The bumper of a round barn robot is a floating steel band, and four of these parts under the edge of the 2 mm deck must stop it when it is pushed in. Measured from the deck's axis and underside, the band's inner face has a radius of 578 mm and starts 2 mm down; it may travel 25 mm. Each part lies between two rubber buffers, 20 mm thick, which stand at a radius of 542 mm, 34.9 degrees to either side of the part's middle. Range sensors end at a radius of 546 mm and look outward below the part, through 14 mm windows centred 21 mm down. If the drives fail to stop, the band presses with up to 2,400 N. The thin deck also needs stiffening there. Splashes reach the place; 800 a year.

Twenty-five millimetres inside the band puts the stop's outer face at 553 mm. Flat bar of 12 x 5 mm, rolled flatwise to that curve and welded on edge under the deck, meets the band over a long line and stiffens the sheet like a flange. Folding the deck's own edge would need a press tool.

The bar is 304, like the deck, and is polished with it. It is 12 mm high, so the band's upper 10 mm strike it, while the sensors' windows, whose upper edge is 14 mm down, stay clear. Its inner face at 548 mm passes in front of the sensors.

2,400 N about 7 mm below the deck give 16.8 N m. Taken over 100 mm of bar, that is 16,800 / (100 x 5² / 6) = 40 MPa. The 2 mm deck takes the same moment and is the weaker section: over the same 100 mm it would see 16,800 / (100 x 2² / 6) = 252 MPa, above the 210 MPa or so at which 304 yields. So the bar must spread the moment by its stiffness in twist. Over 200 mm the deck sees 126 MPa, and the bar carries 4.2 N m past either end of the 100 mm, which is 4,200 / (0.26 x 12 x 5²) = 54 MPa in shear. Near an arc's end the moment can spread one way only, and the deck may keep a slight bend there after such a push. Each arc spans 66 degrees and ends about 9 mm short of the buffers.

The model, in CadQuery:

```python
"""Deck rim. Stiffens the deck's edge between two buffers, and stops the bumper.
Its origin lies on the deck's axis, 12 mm below the deck's underside, and z points up to the deck."""

import cadquery as cq

CAP_R = 580
DECK_T = 2
BUMPER_TRAVEL = 25
DECK_RIM_T, DECK_RIM_H, DECK_RIM_ARC = 5, 12, 66  # four arcs under the deck end its travel
DECK_RIM_R = CAP_R - DECK_T - BUMPER_TRAVEL - DECK_RIM_T / 2

rim = (
    cq.Workplane("XZ")
    .moveTo(DECK_RIM_R, DECK_RIM_H / 2)
    .rect(DECK_RIM_T, DECK_RIM_H)
    .revolve(DECK_RIM_ARC, (0, 0, 0), (0, 1, 0))
)

result = rim
```
